Join the hydrogen shut-off valve to the filter behind it in a gas cabinet. Both end in a socket for 6.35 mm tube, 15 mm deep, with a nut that swages two ferrules onto whatever is inside. The sockets face each other on one axis, and their stops are 204.4 mm apart. The filter's own bore is 4.5 mm.

Dry, pure hydrogen flows at up to 100 sccm and 0.3 MPa. The line is proof-tested at 2.5 MPa. It stays at room temperature. We need 100 a year.

The two sockets lie on one axis, so a straight length does it: 204.4 mm, cut square, reaching both stops. There is no bend to make and no weld to leak.

Stainless 304 stays clean in dry hydrogen and is harder to crush than copper. It is ordinary 1/4 inch tube with a 0.9 mm wall. Pressure does not set that wall: at the proof test the hoop stress is 2.5 × 4.55 / 1.8 = 6 MPa. The ferrules do, since they bite into the outside and need a wall that does not collapse under them. The bore left is 4.55 mm, level with the filter's 4.5, and ample for 100 sccm.

The tube is sawn, deburred and passivated.

The part in CadQuery (millimetres):

```python
"""Hydrogen tube."""

import cadquery as cq

T12 = 1.21
GAS_D = 610
VALVE_BACK = 38
GAS_TUBE = 6.35
GAS_WALL = 0.9
TUBE_STOP = 7
TUBE_FRONT_Y = VALVE_BACK + TUBE_STOP - GAS_D / 2
TUBE_REAR_Y = GAS_D / 2 - T12 - TUBE_STOP
FILTER_L = 28
SUPPLY_L = (TUBE_REAR_Y - TUBE_FRONT_Y - FILTER_L) / 2 - TUBE_STOP
SHUT_OFF_W, SHUT_OFF_STUB = 24, 22
SHUT_OFF_L = SHUT_OFF_STUB + SHUT_OFF_W + TUBE_STOP

outside = GAS_TUBE
inside = GAS_TUBE - 2 * GAS_WALL

result = (
    cq.Workplane("XY")
    .circle(outside / 2)
    .circle(inside / 2)
    .extrude(SUPPLY_L - SHUT_OFF_L)
)
```
